Where leads pass from a servo motor's body up into a swivelling connector, they cross a drilled aluminium edge. Please design the lining for that hole. Two per motor, 16,000 a year.

Heights are from the connector's seat on the body. The hole is 19 mm across down to 3.2 mm, then 17.5 mm through the rest of the roof. The roof's flat part is up to 8.9 mm thick, but toward the body's side it thickens to 13.3 mm at the hole's edge. The connector's foot reaches 1.2 mm down into the hole and has a 15.4 mm bore.

Up to eight leads, the thickest 1.8 mm, pass through at mains-drive voltage and twist as the connector turns through 270°. The largest plug, 9 by 5.4 mm in section, and a socket with a flange 13 by 4 mm must be threaded through end first. It gets to about 115 °C. No extra fasteners, please.

The leads need a smooth insulating edge that lasts at 115 °C. Glass-filled, flame-retardant PBT does that, and a simple round moulding is cheap at this number.

The bush is a thin tube with a head. The head, 18.8 mm across and 1.6 mm thick, drops onto the hole's step. Its top then lies 0.4 mm under the connector's foot, which keeps it from coming out, so nothing has to be screwed or glued.

The body is 17.3 mm across, 0.2 mm under the hole, and tapers slightly for the mould. It ends 9 mm down, just past the roof's flat part. The inner edge there is rounded to 0.7 mm, because that is where the leads bend and rub. Toward the body's side up to 4.3 mm of metal stays bare below the bush, and the leads must be laid clear of that. They can still shift against its drilled edge as the connector turns, and the bush doesn't cover it. So the body's designer is asked to round that edge to 0.5 mm at both holes, before any leads go in.

The bore of 14.8 to 15 mm leaves room for the plug, which measures 10.5 mm across its diagonal, and for the socket's flange, which measures 13.6 mm.

CAD program (build123d, mm):

```python
"""Lead bush. Own z up from the connector's seat. It lines the lead hole, its head shut in between the hole's step and the connector's foot."""

from build123d import *

BUSH_BORE, BUSH_HEAD, BUSH_END, BUSH_PLAY = 15, 1.6, 9, 0.2
LEAD_HOLE = 17.5
BUSH_SEAT = 19
BUSH_SEAT_DEPTH = 3.2


def outline(*corners):
    """A closed outline through (x, y) or (x, y, corner radius)."""
    with BuildSketch() as sketch:
        Polygon(*[c[:2] for c in corners], align=None)
        for x, y, radius in (c for c in corners if len(c) > 2):
            fillet(sketch.vertices().sort_by_distance((x, y, 0))[0], radius)
    return sketch.sketch


def half_section(*corners):
    """Half the section of a round piece, as (radius, z) or (radius, z, corner radius)."""
    return Plane.XZ * outline(*corners)


bore, body, head, top = BUSH_BORE / 2, (LEAD_HOLE - BUSH_PLAY) / 2, (BUSH_SEAT - BUSH_PLAY) / 2, BUSH_HEAD - BUSH_SEAT_DEPTH
with BuildPart() as bush:
    revolve(half_section((bore - 0.1, top), (head, top), (head - 0.03, -BUSH_SEAT_DEPTH), (body, -BUSH_SEAT_DEPTH), (body - 0.08, -BUSH_END, 0.3), (bore, -BUSH_END, 0.7)))

result = bush.part
```
